This is the lower half of a robot arm's elbow, at the end of the upper link. 400 a year. Origin on the elbow's axis at the underside, x toward the link.

- The link is a hollow profile, 40 mm wide and 36 mm high, starting at x = 50. Its cavity is 34 mm wide, from z = 9 to 33. It is bonded on, with M3 screws through its sides at x = 57 and 87, z = 27.
- A pivot flange, 68.96 mm diameter and 5 mm thick, ends flush at z = 36, with four M3 screws on a 58 mm circle.
- From it hangs a motor 42.3 mm square; its screw heads reach down to z = 7. Its plug, 11 mm wide, stands out 6 mm toward the link, from z = 11 to 17.
- Below, a ribbon of leads, 1 by 3 mm, winds as a flat spiral up to 55 mm across. Its outer end arrives from the link and must be held in a soft sleeve 3 mm thick.
- A floor plate closes the underside, M3 at (0, ±32).
- Forearm and payload bring 5.5 N m of bending at the elbow's axis, 17 N of weight and 2.7 N m of torque.

Bonded link, bearing pivot and motor all refer to one axis, so the housing is one block of 6061, milled from above, below and its link end, and drilled from both sides. At 400 a year that needs no casting tool.

From above, a 69 mm bore, 5 mm deep, centres the pivot flange. A 44 mm square opening passes the motor with 0.85 mm to spare on each side. Its plug has 0.5 mm on each side in the leads' way, which is cut 18 mm deep from below to clear it. From below, a 56 mm round room takes the spiral. A tangential groove 2.6 mm wide squeezes the 3 mm sleeve and so clamps the ribbon where it leaves the spiral.

A tongue 45 mm long plugs into the link, 0.15 mm smaller than the cavity on each side for the adhesive. A 12 mm way runs through it for the leads. Even with that cut, bending stress at its root, 50 mm from the axis, is only about (5,500 + 17 × 50) / 2,300 = 3 MPa.

The drum is 72 mm across and blends into the 40 mm neck with 14 mm radii.

The model, in CadQuery:

```python
"""Elbow housing."""

import math
import cadquery as cq

PITCH = {2.5: 0.45, 3: 0.5, 4: 0.7, 5: 0.8, 6: 1, 8: 1.25}  # ISO 261 coarse threads
TONGUE_FIT = 0.15
ARM_W = 40
ARM_LOW_Z = 454
ARM_TOP_Z = 490
ARM_VOID = (34, 463, 487)
ARM_START = 50
ARM_SCREWS = [(57, 481), (87, 481)]
DRUM_D = 72
PIVOT_Z = 485
PIVOT_D = 69
PIVOT_SCREW_R = 29
ELBOW_FLOOR_SCREWS = [(0, -32), (0, 32)]
SPIRAL_ROOM_D, ARM_WAY_HALF = 56, 6  # the room under the elbow's motor, and the way into it from the upper arm
SPIRAL_R = 26.5
SPIRAL_ANGLE = 55
RIBBON_GROOVE, GROOVE_NOSE = (2.6, 5), 0.8  # the groove is narrower than the sleeve, and squeezes it onto the leads


def ring_of(radius, count, first=0):
    return [(radius * math.cos(a), radius * math.sin(a)) for a in (math.radians(first + 360 * k / count) for k in range(count))]


def tapped(body, size, length, spots, way):
    """A blind thread, with the tap drill two pitches deeper."""
    core = (size - PITCH[size]) / 2
    floor = length + 2 * PITCH[size]
    drill = (
        cq.Workplane("XZ")
        .polyline([(0, 0), (size / 2, 0), (size / 2, length), (core, length), (core, floor), (0, floor + 0.6 * core)])
        .close()
        .revolve(360, (0, 0), (0, 1))
        .val()
    )
    for spot in spots:
        body = body.cut(drill.moved(cq.Location(cq.Plane(origin=spot, normal=way))))
    return body


def tongue(start, end, half, low, high):
    """A plug that is bonded into a hollow link, with round corners and a lead-in at its end."""
    half, lead = half - TONGUE_FIT, 1
    side = (
        cq.Workplane("XY", origin=(0, 0, low))
        .polyline([(start, -half), (end - lead, -half), (end, lead - half), (end, half - lead), (end - lead, half), (start, half)])
        .close()
        .extrude(high - low)
    )
    return (
        cq.Workplane("YZ", origin=(start, 0, (low + high) / 2))
        .rect(2 * half, high - low - 2 * TONGUE_FIT)
        .extrude(end - start)
        .edges("|X")
        .fillet(1)
        .intersect(side)
    )


def spiral_way():
    """The spiral's room, with the groove that leaves it on a tangent for the way into the upper arm."""
    width, depth = RIBBON_GROOVE
    length = SPIRAL_R + ARM_WAY_HALF
    groove = (
        cq.Workplane("XY")
        .center(SPIRAL_R, -length / 2)
        .rect(width, length)
        .extrude(depth)
        .rotate((0, 0, 0), (0, 0, 1), SPIRAL_ANGLE)
    )
    return (
        cq.Workplane("XY")
        .circle(SPIRAL_ROOM_D / 2)
        .extrude(depth)
        .union(cq.Workplane("XY").box(ARM_START, 2 * ARM_WAY_HALF, depth, centered=(False, True, False)))
        .union(groove)
        # the three corners of the wedge between room, groove and way
        .edges(cq.selectors.BoxSelector((24, 5, 1), (36, 14, depth - 1)))
        .fillet(GROOVE_NOSE)
    )


top, seat, half = ARM_TOP_Z - ARM_LOW_Z, PIVOT_Z - ARM_LOW_Z, ARM_VOID[0] / 2

# The elbow's drum, blended into the neck of a link
neck_x = math.sqrt((DRUM_D / 2) ** 2 - (ARM_W / 2) ** 2)
housing = (
    cq.Workplane("XY")
    .circle(DRUM_D / 2)
    .extrude(top)
    .union(cq.Workplane("XY").box(ARM_START, ARM_W, top, centered=(False, True, False)))
    .edges(cq.selectors.BoxSelector((neck_x - 1, -ARM_W, 1), (neck_x + 1, ARM_W, top - 1)))
    .fillet(14)
)
housing = housing.union(tongue(ARM_START, 95, half, ARM_VOID[1] - ARM_LOW_Z, ARM_VOID[2] - ARM_LOW_Z))

housing = (
    housing
    .cut(cq.Workplane("XY", origin=(0, 0, seat)).circle(PIVOT_D / 2).extrude(top - seat))
    .cut(cq.Workplane("XY").rect(44, 44).extrude(top).edges("|Z").fillet(5.5))
    .cut(cq.Workplane("XY").circle(SPIRAL_ROOM_D / 2).extrude(12))
    .cut(cq.Workplane("XY").box(100, 2 * ARM_WAY_HALF, 18, centered=(False, True, False)))
    .cut(spiral_way())
)

housing = tapped(housing, 3, 7, [(x, y, seat) for x, y in ring_of(PIVOT_SCREW_R, 4)], (0, 0, -1))
housing = tapped(housing, 3, 6, [(x, y, 0) for x, y in ELBOW_FLOOR_SCREWS], (0, 0, 1))
for way in (-1, 1):
    housing = tapped(housing, 3, 7, [(x, way * half, z - ARM_LOW_Z) for x, z in ARM_SCREWS], (0, -way, 0))

result = housing
```
